A floodlight in a metal cone hangs under the belly of an aircraft that also lands on water. The bracket between them is the task. The belly is flat there, and the cone's flat top must sit 75 mm below it.

Take the lamp's vertical axis as datum. The lamp has two M6 threads, 45 mm to each side, and its screws pass through the cone's top. Its 4 mm lead comes down on the axis from a cable gland that stands 22 mm out of the belly and is 17 mm across. The belly takes an M6 screw 93 mm to each side, put in from inside over a sealing washer, with its nut below. Safety lines have their eyes on the belly 150 mm to each side, and nothing may come within 15 mm of those points. Lamp, cone and lens weigh about 2 kg, and a hard landing reaches 3.5 g. It is dipped in lake water at every water landing, and the air caught in the cone, about 11 litres, and the sealed lamp's own 3.5 litres then lift it with some 145 N. 12 a year.

The landing load is small: 2 × 9.81 × 3.5 = 69 N. What shapes the bracket is the space round the gland and access to the screws. A hat section folded from one strip spans the gland, stays open at front and back for a spanner, and lets water run out.

It is 150 mm across, 70 mm along and 75 mm high. I use 2 mm 5052, which folds well and resists fresh water, and anodise it. Half the load on the 29 mm from a lamp screw to the side wall gives 34.5 × 29 / 40 mm³ = 25 MPa in the crown at the lead's hole, so there is plenty in hand for knocks. Afloat, the cone with its air and lamp pushes up harder than the landing pulls down: 145 − 20 = 125 N. Even if all of it came at the lamp's screws, that would be 62.5 × 29 / 40 = 45 MPa, still far below the 190 MPa or so at which 5052-H32 yields.

The 32 mm flanges lie on the belly, with one M6 hole in each, 93 mm from the axis. They end at 107 mm, well short of the safety eyes. The crown has two M6 holes at 45 mm for the lamp and a 10 mm hole on the axis for its lead in a rubber bush.

CAD program (CadQuery, mm):

```python
"""Hanger, drawn upside down: z = 0 is the belly's face, and z runs down the lamp's axis from there."""

from math import sqrt
import cadquery as cq

SEAM_Z = 830                       # the hull's mid-plane above the floor; the belly's height PAN_Z is measured from it
HULL_R, CROWN, NOSE_R = 2250, 335, 130
LAND_R = 765
PAN_DEPTH = 26
DECK_R = ((HULL_R - NOSE_R) ** 2 + (CROWN - NOSE_R) ** 2) / 2 / (CROWN - NOSE_R) + NOSE_R
LAND_Z = CROWN - DECK_R + sqrt(DECK_R ** 2 - LAND_R ** 2)
PLATE_T = 2
CLEAR = {3: 3.4, 4: 4.5, 5: 5.5, 6: 6.6, 8: 9, 10: 11}
CONE_TOP = 420
HANGER = (70, 150)
HANGER_LIP = 32
CONE_BOLT_Y = 45
CORD_HOLE = 10
PAN_Z = -LAND_Z - PAN_DEPTH

HANGER_BOLT_Y = HANGER[1] / 2 + HANGER_LIP / 2 + 2


def hat(width, height, lip, t):
    """The sharp-cornered outline of a hat section of sheet t thick that stands on z = 0."""
    y, end = width / 2, width / 2 + lip
    return [
        (-end, t), (-y, t), (-y, height), (y, height), (y, t), (end, t),
        (end, 0), (y - t, 0), (y - t, height - t), (t - y, height - t), (t - y, 0), (-end, 0),
    ]


HANGER_H = round(SEAM_Z + PAN_Z - CONE_TOP)


def bends(*heights):
    """Picks the bend edges at these heights, leaving out the ends of the lips."""
    return lambda e: (
        abs(e.Center().y) < HANGER[1] / 2 + 1
        and any(abs(e.Center().z - z) < 0.01 for z in heights)
    )


result = (
    cq.Workplane("YZ")
    .polyline(hat(HANGER[1], HANGER_H, HANGER_LIP, PLATE_T)).close()
    .extrude(HANGER[0] / 2, both=True)
    # bent at an inside radius of the sheet's thickness
    .edges("|X").filter(bends(PLATE_T, HANGER_H - PLATE_T)).fillet(PLATE_T)
    .edges("|X").filter(bends(0, HANGER_H)).fillet(2 * PLATE_T)
    .faces(">Z").workplane(origin=(0, 0, 0))
    .hole(CORD_HOLE)
    .pushPoints([(0, s * y) for s in (1, -1) for y in (CONE_BOLT_Y, HANGER_BOLT_Y)])
    .hole(CLEAR[6])
)
```
